A focusing unit hangs under a bracket, and one hollow fastener on the optical axis must hold it there. The bracket is 8 mm thick, aluminium, tapped M25 x 0.75. Against its underside lies the unit's roof plate, 4 mm thick with a 25.5 mm hole; a pin keeps the roof from turning. Below the roof there is 4 mm to the objective's carrier, which moves up and down by 0.05 mm and must never be touched. Light passes down the middle and needs a clear 16 mm. The unit weighs about 5 N. The fastener is put in from below, but once the unit is in place it can only be tightened from above, through the bracket. Clean room. 20 a year.

I make it a flanged, hollow screw. The flange is 36 mm across and 3 mm thick, so it bears on a ring about 5 mm wide round the roof's hole and stays 1 mm above the carrier. The M25 x 0.75 thread ends 9 mm above the flange. Past the 4 mm roof it engages the bracket by 5 mm, more than six turns, for a load of 5 N. A 2 mm relief below the thread lets the flange seat fully.

Since it is tightened from above, the light passage is also the drive: a 17 mm hexagon right through, for a standard key. It gives the clear 16 mm and leaves about 2 mm of wall between its corners and the relief.

It is turned from C360 brass, which takes a fine thread and a broach cleanly and does not seize in aluminium.

The model, in CadQuery:

```python
"""Turret adapter."""

import math

import cadquery as cq

TURRET_M = 25
ROOF_T = 4
FLANGE_D = 36
FLANGE_T = 3
TURRET_KEY = 17


def hexagon(flats, z0, z1):
    return (
        cq.Workplane("XY", origin=(0, 0, z0))
        .polygon(6, flats / math.cos(math.pi / 6))
        .extrude(z1 - z0)
    )


adapter = (
    cq.Workplane("XY", origin=(0, 0, -FLANGE_T))
    .circle(FLANGE_D / 2)
    .extrude(FLANGE_T)
    .faces(">Z")
    .workplane()
    .circle(TURRET_M / 2 - 0.6)
    .extrude(2)  # thread relief
    .faces(">Z")
    .workplane()
    .circle(TURRET_M / 2)
    .extrude(ROOF_T + 3)
    .cut(hexagon(TURRET_KEY, -FLANGE_T, ROOF_T + 5))
)

result = adapter
```
